This lever drives a robot's upper arm through a rod. Origin: shoulder axis; x runs to the rod's pin, z along the axis.

- Reducer output: 240 mm across, face at z = 110, 21 M12 screws on a 206 mm circle.
- Rod: pin at x = 400; bearing 25 x 47 x 30, centred at z = 68, in a fork 48 mm wide.
- Support journal: 50 mm press seat, 24 mm long, entering at z = 63 from below.
- Lower arm: a recess of 149 mm radius, floor at z = 60, surrounds the hub. When closed, the arm's edge reaches y = 5 at x = 150 and y = -35 at x = 180.
- Frame cheek: z = 152. A zero plate on it has its notch at x = 200.5, y = 85 when the lever stands at zero.
- Buffers: at x = 191, faces at y = 57 and y = 114 at the ends of travel, both covering z = 115 to 142; 770 J.

Peak torque is 7,000 N m, with the rod as little as 25° off the lever. 600 a year.

At 25° the rod pulls with 7,000 / (0.4 x sin 25°) = 41 kN. The lever is sand cast in ductile iron without a core, milled from both sides and painted.

The hub is 45 mm thick under the reducer, all of it thread for the M12 screws, and has a 3 mm deep pilot.

The arm bows towards +y. A straight one of the same 75 mm depth would reach y = -37 at x = 150 and run into the closed lower arm. About 100 mm from the pin it is some 63 mm deep and 36 mm thick. Stretched out, bending gives about 120 MPa there and the pull 17, which ductile iron bears.

Beside the hub, at x = 139, the rod pulls 174 mm off the arm's middle. An arm 79 mm deep and only 35 mm thick would be too weak there: bending would give about 210 MPa and the pull, which is also off centre in z, up to 55 more, while soft grades of ductile iron yield at 250. So between hub and block the arm is 84 mm deep and 44 mm thick, from z = 66 to 110. Bending then gives about 150 MPa and the pull up to 40 more, 190 in all, and the lever is cast in EN-GJS-500-7, which yields at 300 in such a wall. The thickening ends at x = 152. Past it the arm's top stays at z = 102, 13 mm below the buffer that meets the block at y = 57, because that buffer swells when it is squeezed.

A 58 mm wide block at x = 191 meets both buffers. It rises to z = 149, 3 mm short of the cheek. The eye is 40 mm wide, which leaves 4 mm on each side in the fork; a shoulder and a circlip keep the bearing.

The model, in CadQuery:

```python
"""Crank, cast in EN-GJS-500-7."""

import math
import cadquery as cq

SHOULDER_X, SHOULDER_Z = 260, 742.5
CRANK = 400
DRAFT = 1.5
STOCK = 4
LEAD_IN = 0.8
DRILL_POINT = 140
FIXTURE_HOLE = 8  # holes that screw a casting to the machine's table
SEAT_PRESS = 0.03  # the seats of outer rings are bored P7
CHEEK_IN = 152
CRANK_ZERO = (61, -181, 657.5)
ZERO_T = 3
HUB_R, HUB_IN, HUB_OUT, HUB_PILOT = 137, 65, 110, 3
PARALLEL_Z = 68
EYE_W = 40
EYE_R = 41
HUB_FLAT, HUB_FLAT_ANGLE = 123, -69  # on the hubs, where the parallel rod passes at full reach
STRIKER, STRIKER_TOP = (94, 58, 6, (191, 85)), CHEEK_IN - 3  # the block on the crank that meets both buffers of axis 3
FORK_BEARING = (25, 47, 30)  # NNF 5005, for the parallel rod's 10 kN at rest and 41 kN at the motor's peak
CIRCLIP = (49.5, 1.85)  # DIN 472: groove, its width
GEAR_OUTPUT, OUTPUT_SCREWS = 240, (206, 21, 12)  # the shoulder reducer's pilot; its screws' circle, count and size
SLOPE = math.tan(math.radians(DRAFT))
ORIGIN = (0, 0)
EYE_SHOULDER = (EYE_W - FORK_BEARING[2]) / 2
CRANK_PARTING, TRUNNION_D = 77, 50
EYE_NEAR, EYE_FAR = PARALLEL_Z + EYE_W / 2, PARALLEL_Z - EYE_W / 2


def oblong(length, width, radius, about=(0, 0)):
    return [(about[0] + i * length / 2, about[1] + j * width / 2, radius) for i, j in ((1, 1), (-1, 1), (-1, -1), (1, -1))]


def along(way):
    return cq.Vector(math.cos(way), math.sin(way), 0)


def outline(stations, z, inset=0):
    """A wire through rounded corners (x, y, r) and round eyes (x, y, r, True), taken anticlockwise."""
    spots = [(cq.Vector(s[0], s[1], z), s[2] if len(s) > 3 else 0) for s in stations]
    ways = []
    for (a, ra), (b, rb) in zip(spots, spots[1:] + spots[:1]):
        ways.append(math.atan2((b - a).y, (b - a).x) + math.asin((ra - rb) / (b - a).Length))
    turns = []
    for k, (station, (centre, radius)) in enumerate(zip(stations, spots)):
        way, turn = ways[k - 1], (ways[k] - ways[k - 1]) % math.tau
        if not radius:
            turn -= math.tau * (turn > math.pi)
            radius = math.copysign(station[2], turn)
            centre = centre - along(way) * (radius * math.tan(turn / 2)) + along(way + math.pi / 2) * radius
        turns.append([centre + along(way + turn * f - math.pi / 2) * (radius - inset) for f in (0, 0.5, 1)])
    edges = []
    for here, after in zip(turns, turns[1:] + turns[:1]):
        edges += [cq.Edge.makeThreePointArc(*here), cq.Edge.makeLine(here[-1], after[0])]
    return cq.Wire.assembleEdges(edges)


def slab(stations, z0, z1, edge):
    """A cast plate with draft both ways from the parting; edge rounds both faces."""
    halves = []
    for z, face in ((z0, "<Z"), (z1, ">Z")):
        wires = [outline(stations, CRANK_PARTING), outline(stations, z, SLOPE * abs(z - CRANK_PARTING))]
        half = cq.Workplane(obj=cq.Solid.makeLoft(wires, True))
        if edge:
            half = half.faces(face).edges().fillet(edge)
        halves.append(half)
    return halves[0].union(halves[1])


def turned(profile, at=ORIGIN):
    """A solid of revolution about Z through (radius, z)."""
    return cq.Workplane("XZ").polyline(profile).close().revolve(360, (0, 0, 0), (0, 1, 0)).translate((*at, 0))


def disc(d, z0, z1, at=ORIGIN):
    return cq.Workplane("XY", origin=(*at, z0)).circle(d / 2).extrude(z1 - z0)


def boss(at, radius, z0, z1, edge=3, parting=CRANK_PARTING):
    """A round boss with draft, widest at the parting or at the end that is nearest to it."""
    mid = min(max(parting, z0), z1)
    side = [(radius - SLOPE * (mid - z0), z0), *[(radius, mid)] * (z0 < mid < z1), (radius - SLOPE * (z1 - mid), z1)]
    body = turned([(0, z0), *side, (0, z1)], at)
    if edge:
        body = body.faces("<Z or >Z" if mid < z1 else "<Z").edges().fillet(edge)
    return body


def bore(d, top, depth, at=ORIGIN):
    """A bore with a lead-in at its top; a negative depth bores upwards."""
    r, up = d / 2, math.copysign(1, depth)
    return turned([(0, top - depth), (r, top - depth), (r, top - up * LEAD_IN), (r + LEAD_IN + 0.2, top + up * 0.2), (0, top + up * 0.2)], at)


def crank_casting():
    """Bowed, to clear the lower arm when the arms close."""
    flat = slab(oblong(300, 300, 10, (HUB_FLAT - 150, 0)), HUB_IN - 5, HUB_OUT + 12, 0)
    return (
        boss(ORIGIN, HUB_R - 5, HUB_IN, HUB_OUT + HUB_PILOT + STOCK, 4)
        .intersect(flat.rotate((0, 0, 0), (0, 0, 1), HUB_FLAT_ANGLE))
        .union(slab(oblong(*STRIKER), HUB_IN - 3, STRIKER_TOP + STOCK, 3))
        .union(slab([(60, 8, 20), (150, 34, 60), (290, -4, 20), (300, 52, 20), (170, 108, 200), (40, 116, 20)], HUB_IN + 2, HUB_OUT - 8, 8))
        # thickens the arm beside the hub; further out a buffer swells above it
        .union(slab([(70, 18, 12), (152, 30, 12), (152, 111, 12), (50, 117, 12)], HUB_IN + 1, HUB_OUT, 8))
        .union(slab([(150, 35, 16), (270, 2, 300), (CRANK, 0, EYE_R - 6, True), (270, 62, 300), (140, 100, 16)], EYE_FAR + 2, EYE_NEAR - 2, 7))
        .union(boss((CRANK, 0), EYE_R, EYE_FAR - STOCK, EYE_NEAR + STOCK, 0))
        .union(boss(ORIGIN, 44, HUB_IN - 2 - STOCK, HUB_IN + 2, 0))
        .cut(boss(ORIGIN, 80, HUB_OUT - 16, HUB_OUT + 12, 6, 200))
    )


part = crank_casting()

# hub rim, reducer pilot and output screws
rim = HUB_OUT + HUB_PILOT
part = part.cut(disc(2 * HUB_R + 8, rim, rim + STOCK + 1)).cut(bore(GEAR_OUTPUT, rim, HUB_PILOT))
circle, count, screw = OUTPUT_SCREWS
part = (
    part.copyWorkplane(cq.Workplane("XY", origin=(0, 0, HUB_OUT)))
    .polarArray(circle / 2, 180 / count, 360, count)
    .hole(screw)
)

# eye: both faces, shoulder, bearing seat and circlip groove DIN 472
eye = (CRANK, 0)
_, outside, wide = FORK_BEARING
groove, groove_w = CIRCLIP
groove_z = EYE_FAR + EYE_SHOULDER + wide
part = (
    part.cut(disc(2 * EYE_R + 10, EYE_NEAR, EYE_NEAR + STOCK + 1, eye))
    .cut(disc(2 * EYE_R + 10, EYE_FAR - STOCK - 1, EYE_FAR, eye))
    .cut(disc(outside - 7, EYE_FAR - 0.5, EYE_NEAR + 1, eye))
    .cut(bore(outside - SEAT_PRESS, EYE_NEAR, EYE_W - EYE_SHOULDER, eye))
    .cut(disc(groove, groove_z, groove_z + groove_w, eye))
)

# striker and zero mark
length, width, _, middle = STRIKER
part = part.cut(
    cq.Workplane("XY", origin=(*middle, STRIKER_TOP)).rect(length + 10, width + 10).extrude(STOCK + 1)
)
mark = (SHOULDER_X - CRANK_ZERO[0] + ZERO_T / 2, SHOULDER_Z - CRANK_ZERO[2])
tip = 2 / math.tan(math.radians(DRILL_POINT / 2))
part = part.cut(
    turned([(0, STRIKER_TOP - 2 - tip), (2, STRIKER_TOP - 2), (2, STRIKER_TOP + 1), (0, STRIKER_TOP + 1)], mark)
)

# trunnion face and seat
part = part.cut(disc(100, HUB_IN - 2 - STOCK - 1, HUB_IN - 2)).cut(bore(TRUNNION_D, HUB_IN - 2, -25))

# fixture holes
part = (
    part.copyWorkplane(cq.Workplane("XY", origin=(0, 0, HUB_OUT)))
    .pushPoints([(0, -62), (0, 62), (325, 16)])
    .hole(FIXTURE_HOLE)
)

result = part
```
